The hydraulic tank of a slope mower breathes through a fitting near the front of its roof, because a battery covers its middle, but the air must come from the roof's middle so that oil stays away when the machine leans 55 degrees any way. Design the air passage inside the tank, 300 a year: it starts in a 12.4 mm hole in the 4 mm roof, under the breather, whose neck ends 2 mm above the roof's top face, and must open about 80 mm further back, close under the roof. It carries only air and oil mist, at up to 0.35 bar, and must stay put through years of vibration with no access.

The inlet has to sit high and 80 mm behind the hole, so the passage must dip below the roof and climb again. I bend it from 12 × 1 mm S235 tube, which fits the 12.4 hole and can be welded to the roof for good.

The upper end is flush with the roof's top face, clear of the breather's neck. The tube drops, turns once at 24 mm radius, twice its diameter, and rises rearward at about 17 degrees. One bend keeps it to a single stroke on the bender. The bend's centreline corner lies 36 mm below the roof's top; the bend uses 32 of that and leaves a short straight for the weld.

The open end's centre is 12 mm below the roof's top face. Its upper lip is then about 2 mm under the sheet, as high as it can go while air still enters freely. The slope also lets oil that splashes in run down to the bend, away from the inlet; air pressure has to clear it from there.

The part in CadQuery (millimetres):

```python
"""Vent pipe, in the machine's coordinates: x runs rearward and z up; the roof's top face is at z = 490, and the hole's centre at x = 40, y = 0."""

import math
import cadquery as cq

OIL_TOP = 490
OIL_VENT = (40, 0)
VENT_D = 12
VENT_WALL = 1
VENT_WAY = [(*OIL_VENT, OIL_TOP), (*OIL_VENT, 454), (120, 0, 478)]  # to the middle of the roof


def bent_tube(points, d, wall):
    """Bent at two diameters."""
    (x0, y0, z0), (x1, _, z1), (x2, _, z2) = points
    slope = math.atan2(z2 - z1, x2 - x1)
    setback = 2 * d / math.tan((math.pi / 2 - slope) / 2)  # from the corner to each end of the bend
    path = (
        cq.Workplane("XZ", origin=(0, y0, 0))
        .moveTo(x0, z0)
        .lineTo(x1, z1 + setback)
        .tangentArcPoint(
            (x1 + setback * math.cos(slope), z1 + setback * math.sin(slope)),
            relative=False,
        )
        .lineTo(x2, z2)
        .wire()
    )
    return (
        cq.Workplane("XY", origin=points[0])
        .circle(d / 2)
        .circle(d / 2 - wall)
        .sweep(path)
    )


def make_vent_pipe():
    return bent_tube(VENT_WAY, VENT_D, VENT_WALL)


result = make_vent_pipe()
```
